We need the floor plate of a welding robot's stand, 300 a year. Datum is the centre of its underside. Four M16 floor anchors stand on a 350 mm square, and the plate must stay within 450 × 450 mm. A 219 mm pipe column is welded on top at the centre and is closed by another plate above. Four 10 mm gussets run along the diagonals and end 221 mm from the centre.

The robot can tip the stand with 2 kN m in any direction, so a single corner anchor may pull 4 kN. Before welding, a fixture holds the plate by M6 screws on a 120 mm square, inside the column's line. The floor is a dry workshop with spatter and dust. Hands will meet the edges when the stand is moved.

The worst case is one anchor pulling 4 kN, 26 mm beyond the end of its gusset. The corner is 122 mm wide there, so 16 mm of S235 sees 4,000 × 26 / (122 × 16² / 6) = 20 MPa. That is far below its yield of 235 MPa.

A 400 mm square leaves 25 mm from each anchor's centre to the edge and keeps inside the floor limit. Everything is a flat outline with round holes, so it is laser cut, with four 18 mm anchor holes and a 20 mm hole in the middle. That one vents the column while it is welded and baked. Four 6.6 mm holes for the fixture screws are drilled. Corners are rounded to 12 mm, and the cut edges are broken on both sides before the stand is welded and powder coated.

CAD program (OpenSCAD, mm):

```openscad
// Stand plate.

$fn = 96;

CLEAR_6 = 6.6;
CLEAR_16 = 18;

function four(width, height) =
    [for (s = [[1, 1], [-1, 1], [-1, -1], [1, -1]]) [s[0] * width / 2, s[1] * height / 2]];

module oblong(width, height, r) {
    offset(r = r)
        square([width - 2 * r, height - 2 * r], center = true);
}

module round_holes(d, points) {
    for (p = points)
        translate(p)
            circle(d = d);
}

CENTRE = [[0, 0]];
ANCHOR_HOLES = four(350, 350);
VENT_D = 20;
THICKNESS = 16;
PLATE_CLAMPS = four(120, 120);  // for the fixture, inside the column

linear_extrude(height = THICKNESS)
    difference() {
        oblong(400, 400, 12);
        round_holes(CLEAR_16, ANCHOR_HOLES);
        round_holes(VENT_D, CENTRE);
        round_holes(CLEAR_6, PLATE_CLAMPS);
    }
```
